The shaft of a 2,400 rpm servo motor carries the rotor and drives a belt pulley. Positions are in mm from the machine face, positive outward.

- Pulley: 30 bore, key 8 x 7, retained by an M10 screw; the shaft ends at 58.
- Seal lip: 35 across, between -5.5 and 1.5.
- Bearings: 35 bore, -26 to -9, fixed both ways; 25 bore, -144 to -129.
- Two rotor yokes: 40 bore, -126 to -58, bonded to the shaft and on one key 12 x 8 x 63.
- Two sensor hubs: 14 bore, -183.5 to -156.5, on a key 5 x 5 x 20, clamped by an M12 x 1 nut 6 thick.
- All keys in line.
- A cover at -193 must not be touched.
- Loads: 30 N m; 900 N across the shaft at 29.
- 400 a year.

Most diameters follow from a neighbour, so the work lies in their order. They rise from both ends to a 44 mm collar. The yokes slide on from the tail and stop against it; the front bearing comes from the other end and stops on its far side. A circlip groove, 33 mm across, locks that bearing.

Bending at the groove is 900 N x 38 mm / 3,528 mm³ = 9.7 MPa before the notch's effect, and 9.9 MPa under the bearing. C45 bears that easily and can be hardened under the seal lip.

The shaft is turned from both ends, and the bearing seats are ground 0.008 mm over size for a light press. A 24 mm neck gives the sensor hubs a shoulder. The pulley's keyway is 4 mm deep and open at the tip, so a key can slide in endways. The tail ends 2 mm short of the cover.

The part in CadQuery (millimetres):

```python
"""Shaft, from its tail at z = 0 up to its tip; the brief's machine face is at z = 191, and outward is +z."""

import math
import cadquery as cq

SEAT_PLAY = 0.04
BEARING_GRIP = 0.008  # inner rings on their journals: the middle of k5
LEAD_IN = 0.5
PITCH = {3: 0.5, 4: 0.7, 10: 1.5}
STATOR_L = 64
CORE_FROM = 4
SHEET_T = 0.5
SHEETS = 112
STACK_L = SHEETS * SHEET_T
REAR_L = 70
WALL_FROM = 38.5
REAR_HUB_TO = 65
CARRIER_SEAT_DEPTH = 1.5
COVER_T = 4
COVER_RECESS = 1
BELL_L = 60
PILOT_L = 3
FRONT_SEAT_TO = 51
FRONT_BEARING, REAR_BEARING = (35, 72, 17), (25, 52, 15)  # 6207 and 6205
CLIP_GROOVE_D = 33
CLIP_GROOVE_W = 1.6
SHAFT_END_D = 30
SHAFT_OUT = 58
KEYWAY_W, KEYWAY_DEPTH, KEYWAY_L, KEYWAY_BREAK = 8, 4, 52, 0.3  # for a DIN 6885 key 8 x 7; its edges are broken
COLLAR_D, YOKE_BORE, REAR_SHOULDER_D, NECK_D, SENSOR_BORE = 44, 40, 32, 24, 14
TAIL_D = 12
TAIL_L = 9
TAIL_RELIEF_D = 10.5
TAIL_RELIEF_W = 2
CENTRE_DEPTH = 3  # 60 degree centre in the tail
TIP_THREAD_D, TIP_TAP, TIP_DRILL, TIP_BORE_D, TIP_BORE_L, TIP_CONE_D = 10, 23, 30, 10.5, 7.5, 14.9  # tapped centre DIN 332 D M10
YOKE_KEY, SENSOR_KEY = (12, 8, 63, 5, 3.3), (5, 5, 20, 3, 2.3)  # width, height, length, depth in shaft, in hub
YOKE_L = 34
TACHO_SHEETS = 20
TACHO_L = TACHO_SHEETS * SHEET_T
TACHO_MAGNET = (38.5, 30, 8)
TACHO_HUB_L = 17
TACHO_SEAT_L = (TACHO_HUB_L + TACHO_MAGNET[2]) / 2  # the longer sensor hub's seat for its ring magnet, which lies midway along the hub
TRIGGER_HUB_L = 10
CARRIER_L = 21
CARRIER_STOP = 15
REAR_Z = COVER_T - COVER_RECESS
STATOR_Z = REAR_Z + REAR_L
STACK_Z = STATOR_Z + CORE_FROM
STACK_MID = STACK_Z + STACK_L / 2
BELL_Z = STATOR_Z + STATOR_L
FLANGE_Z = BELL_Z + BELL_L
PILOT_Z = FLANGE_Z + PILOT_L
WALL_Z = REAR_Z + WALL_FROM
FRONT_BEARING_Z = BELL_Z + FRONT_SEAT_TO - FRONT_BEARING[2]
REAR_BEARING_Z = REAR_Z + REAR_HUB_TO - REAR_BEARING[2]
CARRIER_Z = WALL_Z + CARRIER_SEAT_DEPTH - CARRIER_L
TACHO_Z = CARRIER_Z + CARRIER_STOP - TACHO_L
TACHO_HUB_Z = TACHO_Z + (TACHO_L + TACHO_MAGNET[2]) / 2 - TACHO_SEAT_L
TRIGGER_HUB_Z = TACHO_HUB_Z - TRIGGER_HUB_L
SHAFT_Z = TRIGGER_HUB_Z - TAIL_L + 1.5
SHAFT_L = FLANGE_Z + SHAFT_OUT - SHAFT_Z
SHAFT_STEPS = [
    (TAIL_D, TAIL_L),
    (SENSOR_BORE - SEAT_PLAY, TACHO_HUB_Z + TACHO_HUB_L - SHAFT_Z),
    (NECK_D, REAR_BEARING_Z - 1 - SHAFT_Z),
    (REAR_BEARING[0] + BEARING_GRIP, REAR_BEARING_Z + REAR_BEARING[2] - SHAFT_Z),
    (REAR_SHOULDER_D, STACK_MID - YOKE_L - 1 - SHAFT_Z),
    (YOKE_BORE - SEAT_PLAY, STACK_MID + YOKE_L - SHAFT_Z),
    (COLLAR_D, FRONT_BEARING_Z - SHAFT_Z),
    (FRONT_BEARING[0] + BEARING_GRIP, PILOT_Z + 1.5 - SHAFT_Z),
    (SHAFT_END_D, SHAFT_L),
]
SEAL_LEAD, SHOULDER_FILLET = (0.5, 1.5), 0.4  # the seal's lead-in (across, along) leaves a shoulder for the pulley
CLIP_AT = FRONT_BEARING_Z + FRONT_BEARING[2] - SHAFT_Z
YOKE_KEY_AT = STACK_MID - SHAFT_Z
SENSOR_KEY_AT = TACHO_HUB_Z + 3 - SHAFT_Z


def tan(angle):
    return math.tan(math.radians(angle))


def half_section(points):
    """The face to revolve, from (radius, height) corners; a third number rounds that corner."""
    section = cq.Sketch().polygon([p[:2] for p in [*points, points[0]]])
    for r, z, radius in (p for p in points if len(p) == 3):
        section = section.reset().vertices(cq.selectors.NearestToPointSelector((r, z, 0))).fillet(radius)
    return section.reset()


def shaft_outline():
    """(radius, height) from tail to tip: a lead-in on each step, a radius in each shoulder."""
    c, (across, along) = LEAD_IN, SEAL_LEAD
    points = [(TAIL_D / 2 - 1, 0), (TAIL_D / 2, 1)]
    for (d, z), (after, _) in zip(SHAFT_STEPS, SHAFT_STEPS[1:]):
        r, n = d / 2, after / 2
        if d == TAIL_D:
            points += [(r, z - TAIL_RELIEF_W), (TAIL_RELIEF_D / 2, z - TAIL_RELIEF_W), (TAIL_RELIEF_D / 2, z), (n - c, z), (n, z + c)]
        elif d == NECK_D:
            points += [(r, z - 1), (n, z + c)]
        elif after == SHAFT_END_D:
            points += [(r, CLIP_AT), (CLIP_GROOVE_D / 2, CLIP_AT), (CLIP_GROOVE_D / 2, CLIP_AT + CLIP_GROOVE_W), (r, CLIP_AT + CLIP_GROOVE_W)]
            points += [(r, z - along), (r - across, z), (n, z, SHOULDER_FILLET)]
        elif n > r:
            points += [(r, z, SHOULDER_FILLET), (n - c, z), (n, z + c)]
        else:
            points += [(r, z - c), (r - c, z), (n, z, SHOULDER_FILLET)]
    return points + [(SHAFT_END_D / 2, SHAFT_L - c), (SHAFT_END_D / 2 - c, SHAFT_L)]


KEYWAYS = [
    (SHAFT_END_D / 2 - KEYWAY_DEPTH, SHAFT_L, 2 * KEYWAY_L, KEYWAY_W),
    (YOKE_BORE / 2 - YOKE_KEY[3], YOKE_KEY_AT, YOKE_KEY[2], YOKE_KEY[0]),
    (SENSOR_BORE / 2 - SENSOR_KEY[3], SENSOR_KEY_AT, SENSOR_KEY[2], SENSOR_KEY[0]),
]
KEYWAY_FLANK_TO = math.sqrt(SHAFT_END_D**2 - KEYWAY_W**2) / 2 - KEYWAY_BREAK  # where the chamfer of the open keyway begins, from the axis

centre, core = CENTRE_DEPTH * tan(30), (TIP_THREAD_D - PITCH[TIP_THREAD_D]) / 2
tapped_centre = [
    (TIP_CONE_D / 2, 0), (TIP_BORE_D / 2, (TIP_CONE_D - TIP_BORE_D) / 2 / tan(30)), (TIP_BORE_D / 2, TIP_BORE_L), (TIP_THREAD_D / 2, TIP_BORE_L),
    (TIP_THREAD_D / 2, TIP_TAP), (core, TIP_TAP), (core, TIP_DRILL), (0, TIP_DRILL + core * tan(20)),
]
section = half_section([(0, CENTRE_DEPTH), (centre, 0), *shaft_outline(), *((r, SHAFT_L - depth) for r, depth in tapped_centre)])
shaft = cq.Workplane("XZ").placeSketch(section).revolve(360, (0, 0, 0), (0, 1, 0))

for floor, middle, length, width in KEYWAYS:
    shaft = shaft.cut(cq.Workplane("YZ", origin=(floor, 0, middle)).slot2D(length, width, 90).extrude(width))

shaft = shaft.cut(
    cq.Workplane("YZ", origin=(KEYWAY_FLANK_TO, 0, SHAFT_L))
    .slot2D(2 * KEYWAY_L, KEYWAY_W, 90)
    .extrude(KEYWAY_DEPTH / 4, taper=-45)
)

result = shaft
```
